This wall closes one side of a robot's frame. Datum: waist axis (x), floor plate's top (z), mm. M10 threads await it in the floor plate (eight, x −344 to 258, z −11), rail bed (five, x −347.5 to 112.5, z 183.7), two webs (x −288 and 53, z 100 and 138) and column (six, x 377.3, z 43 to 693). 8 mm dowels: floor x −300, 228; bed −317.5, 82.5; column z 78, 658. Pivot caps of 88 mm exit at A (200, 156), B (108, 378) and D (−131, 361). M12×1 sensors sit at (−267, 262), (37, 262), (299, 105) and (299, 619). A flat-backed box, 200 × 150, lies outside at (−265, 165), on four M6 screws 60 to each side of its middle and above and below it; four M4 pillars at x −349 and −211, z 126 and 204 carry its board. M6 screws also hold a rail's hood inside, at (−297.5, 293) and (62.5, 293), and cable clips outside, at (320, 400), (130, 250) and (−15, 262). M40 and M32 glands sit at (−40, 125) and (−100, 88). The 990 kg robot hangs from four points, two in this wall. The arm's weight pushes the lift carriage up; during service a 30 mm bar through both walls at (297, 330), above the carriage, holds it down. Room: x −500 to 450, z −40 to 870. Sixty a year.

The wall joins floor, bed, webs and column into one stiff frame, and it must still let the pivots be reached. I use 10 mm S235, laser-cut, then drilled and reamed in a jig so that the dowels set the frame's shape.

Below z = 305 the plate has round holes only, where floor, webs and bed are joined. A large window above lets two of the caps out, the lower one with 12 mm to spare; the third has its own 96 mm hole. The window ends at x = 245, which leaves a broad strip for the column and two sensors.

Screws into bed and webs are countersunk, as the box lies flat over some of them. Two 31 mm holes take lifting shackles, and both lie close under the plate's edge. A shackle with a 28 mm pin reaches about 95 mm from the pin's middle to the bow; over the rim of the front hole, at (−400, 415), stand 40 mm of plate, over that of the rear one, at (320, 790), 37 mm. With the rear hole 100 mm lower, 137 mm would stand over it and no shackle would fit. With the front one 35 mm lower, it would be 75 mm, and 14 mm more to the pin's middle: 6 mm would be left under the bow, too little for a sling. Now a sling there can be about 20 mm thick, as the edge slopes. The slings must hang upright from a spreader, as a slanting pull jams the front shackle on the plate's edge. If two of the four carry the robot, each sees 4.9 kN, about 17 MPa under a 28 mm pin. The far wall ends at z = 759, under the plate that carries the lift motor, and can't have this rear hole. Its designer is asked to set its front hole at the same height as this one, and for a rear lifting point for 4.9 kN at x = 320 that reaches above that plate; until both are there, the robot must not be lifted by these holes. A third 31 mm hole, at (297, 330), is for the service bar and not for lifting; the carriage is first run down below it, so that the arm can't sink.

The part in CadQuery (millimetres):

```python
"""Near side, drawn lying flat: x is the brief's x, y is its z, and the thickness runs from the inner face, z = 0, to the outer one."""

import math
import cadquery as cq

CLEAR = {4: 4.5, 5: 5.5, 6: 6.6, 8: 9, 10: 11, 12: 13.5, 16: 17.5, 20: 22}


def polar(radius, degrees):
    return radius * math.cos(math.radians(degrees)), radius * math.sin(math.radians(degrees))


def grid(xs, ys):
    return [(x, y) for x in xs for y in ys]


def shifted(points, *centres):
    return [(x + u, y + v) for u, v in centres for x, y in points]


def rising(degrees):
    """The direction of a link that points forward and so many degrees upward."""
    run, rise = polar(1, degrees)
    return cq.Vector(-run, 0, rise)


SHORT = 240
ARM_ANGLE = 67.5
FOREARM_ANGLE = -4
LIFT_X, REACH_Z = 200, 1436  # the lines on which A and D run
REACH_ENDS, LIFT_ENDS = (-210, 40), (1147, 1607)  # 250 and 460 at the slides: 1500 and 2300 at the wrist
TRIP = 2
SPAN = (rising(ARM_ANGLE) + rising(FOREARM_ANGLE)) * SHORT
A = cq.Vector(LIFT_X, 0, REACH_Z - SPAN.z)
BAR_T = 25
SKIM = 0.4
FACED_T = BAR_T - SKIM
FOOT_T = 20
SHELL_H = 830
FLANGE_T = 25
BASE_Z = FOOT_T + SHELL_H + FLANGE_T
BASE_TOP = BASE_Z + FLANGE_T
RISER_H = 45 + SKIM
RV_H = 105
FLOOR_Z = BASE_TOP + RISER_H + RV_H
DECK = FLOOR_Z + FACED_T
FLOOR_SCREWS, FLOOR_DOWELS = grid([86 * k - 344 for k in range(8)], (-11,)), grid((-300, 228), (-11,))
DOWEL_D = 8
SIDE_T = 10
LIFTING_EYES, PROP_HOLE = [(-400, 415), (320, 790)], (297, 330)  # for shackles, close under the edge (the far side ends below the rear one), and for a 30 bar that blocks the lift carriage during service
BED_X, BED_TOP, COLUMN_X, COLUMN_Z = (-392, 157), 196, 365, (-24, 760)
BED_MID = sum(BED_X) / 2
COLUMN_MID = sum(COLUMN_Z) / 2
COLUMN_BACK = COLUMN_X + FACED_T
BED_SCREWS, COLUMN_SCREWS = [115 * k for k in range(-2, 3)], [130 * k - 325 for k in range(6)]  # from the middle
BED_DOWELS, COLUMN_DOWELS = (-200, 200), (-290, 290)
WEB_T = 20
BRIDGE_X = 43
WEB_SCREWS = (100, 138)
FRONT_WEB_X = 2 * BED_MID - BRIDGE_X - WEB_T
SIDE_SCREWS = (grid([BED_MID + x for x in BED_SCREWS], (BED_TOP - FACED_T / 2,)) + grid((FRONT_WEB_X + WEB_T / 2, BRIDGE_X + WEB_T / 2), WEB_SCREWS),
               grid((COLUMN_X + FACED_T / 2,), [COLUMN_MID + z for z in COLUMN_SCREWS]))  # into beds and webs, and into a column
SIDE_DOWELS = (FLOOR_DOWELS, grid([BED_MID + x for x in BED_DOWELS], (BED_TOP - FACED_T / 2,)),
               grid((COLUMN_X + FACED_T / 2,), [COLUMN_MID + z for z in COLUMN_DOWELS]))  # each pair is a round and a diamond pin
GUIDE_H = 55
REACH_DOG, LIFT_DOG = (-55, -5), (35, 85)
SENSORS = [(end + dog + way * TRIP, BED_TOP + GUIDE_H + 11) for end, dog, way in zip(REACH_ENDS, REACH_DOG, (-1, 1))]
SENSORS += [(COLUMN_X - GUIDE_H - 11, end - DECK + dog + way * TRIP) for end, dog, way in zip(LIFT_ENDS, LIFT_DOG, (-1, 1))]
RAIL_HOOD_SCREWS = grid((-180, 180), (293,))
GLAND = (-40, 125)
ENCODER_GLAND = (-100, 88)
BOX_AT = (-265, 165)
BOX_SCREWS = grid((-60, 60), (-60, 60))
BOARD_X = -15
BOARD_HOLES = grid((-69, 69), (-39, 39))
NEAR_CLIPS = [(320, 400), (130, 250), (-15, 262)]
COVER_RIM = [(-392, -25, 85), (438, -25, 125), (398, 850, 125), (75, 850, 220), (-245, 667, 1300), (-483, 365, 200), (-483, 140, 220)]


def outline(corners):
    """A polygon; a corner (x, y, r) is rounded."""
    points = [c[:2] for c in corners]
    s = cq.Sketch().polygon([*points, points[0]])
    for x, y, r in (c for c in corners if len(c) > 2):
        s = s.reset().vertices(cq.selectors.NearestToPointSelector((x, y, 0))).fillet(r)
    return s.reset()


SIDE_FOOT = [(COLUMN_BACK + SIDE_T, -FACED_T, 20), (434, 50, 90)]


def side_plate(edge, window):
    """What both side plates share: the ways to pins A, B and D, the cable passages, and the holes that join the frame."""
    opening = cq.Workplane("XY").placeSketch(outline(window)).extrude(SIDE_T)
    return (
        cq.Workplane("XY")
        .placeSketch(outline(edge))
        .extrude(SIDE_T)
        .cut(opening)
        .faces(">Z")
        .workplane(origin=(0, 0, SIDE_T))
        .pushPoints([(A.x, A.z - DECK)]).hole(96)
        .pushPoints([*LIFTING_EYES, PROP_HOLE]).hole(31)
        .pushPoints([GLAND]).hole(40.5)
        .pushPoints([ENCODER_GLAND]).hole(32.5)
        .pushPoints(FLOOR_SCREWS + SIDE_SCREWS[1]).hole(CLEAR[10])
        .pushPoints(sum(SIDE_DOWELS, [])).hole(DOWEL_D)
        .pushPoints(shifted(RAIL_HOOD_SCREWS, (BED_MID, 0))).hole(6)
        .pushPoints(SIDE_SCREWS[0]).cskHole(CLEAR[10], 2.24 * 10, 90)
    )


edge = [(BED_X[0], -FACED_T, 20), *SIDE_FOOT, *COVER_RIM[2:]]
window = [(-310, 305, 30), (245, 305, 40), (245, 790, 40), (75, 790, 40), (40, 690, 60), (-120, 680, 200), (-310, 480, 80)]
result = (
    side_plate(edge, window)
    .faces(">Z")
    .workplane(origin=(0, 0, SIDE_T))
    .pushPoints(SENSORS).hole(12)  # M12 x 1
    .pushPoints(shifted(BOARD_HOLES, (BOX_AT[0] + BOARD_X, BOX_AT[1]))).hole(4)
    .pushPoints(NEAR_CLIPS + shifted(BOX_SCREWS, BOX_AT)).hole(6)
)
```
